- Keeps dust and splashed water (IP54) out of a robot joint, between its metal housing and its plastic cap.
- The housing's rim is a tube, 118 mm outside and 110 mm inside, cut off flat at 21° from square.
- The cap's edge lies parallel to the rim, 1.35 mm away, and reaches out to a 119.4 mm cylinder. Four screws hold the cap on rigid seats, so this gap is fixed.
- The cap is thin and must not be bowed between its screws.
- Nothing may hang into the housing, or show beyond the cap's edge.
- The cap comes off for service. Indoor use.
- Needed: 4,500 a year.

A round tube cut aslant has an elliptical rim, so the gasket is a flat elliptical ring. Each radius is divided by cos 21° along the slope: 126.4 × 118.0 mm outside and 118.3 × 110.4 mm inside.

The hole is 0.2 mm larger than the bore on the radius, so no foam hangs inside. The outside is the housing's own outline. Foam that stood 0.3 mm past it would be 0.4 mm short of the cap's edge at the flanks, but not at the rim's low end. The foam stands square to the slanting rim, while the cap's side runs along the joint's axis, so across the gap they shift by 1.35 × tan 21° = 0.52 mm along the slope. The cap would reach only 0.4 / cos 21° = 0.43 mm further than such foam, which would therefore show by 0.09 mm. Flush with the housing, the foam ends 0.7 / cos 21° − 0.52 = 0.23 mm inside the cap's edge at the low end.

I choose closed-cell EPDM foam, 2 mm thick, with an adhesive back. The 1.35 mm gap squeezes it by a third, which takes up small waves in the rim. Solid rubber squeezed as far would push the soft cap up between its screws. Closed cells don't soak up water.

The ring is flat and of one thickness, so a steel-rule die cuts it from sheet in one stroke.

Without adhesive, nothing would hold the limp ring on its 4 mm wide, sloping rim. It could slip as the cap goes on, and then hang inside or leak. So it is stuck to the housing's clean, dry rim, flush with the outer edge, and also stays there when the cap comes off.

CAD program (build123d, mm):

```python
"""Large cap gasket."""

import math
from build123d import *

class Size:
    """The sizes of one joint's housing at its rim. Radii are about the joint's axis; slope is the rim's angle from square."""

    def __init__(self, r, wall, slope):
        self.r = r
        self.inner = r - wall
        self.slope = slope


GASKET_T = 2
LARGE = Size(r=59, wall=4, slope=21)


def cos(angle):
    return math.cos(math.radians(angle))


def gasket_ellipses(j):
    return [(r / cos(j.slope), r) for r in (j.r, j.inner + 0.2)]  # flush with the housing outside, clear of its bore inside


j = LARGE

outside, inside = gasket_ellipses(j)
with BuildPart() as gasket:
    with BuildSketch():
        Ellipse(*outside)
        Ellipse(*inside, mode=Mode.SUBTRACT)
    extrude(amount=GASKET_T)  # the face at z = 0 is adhesive, and sticks to the housing's rim

result = gasket.part
```
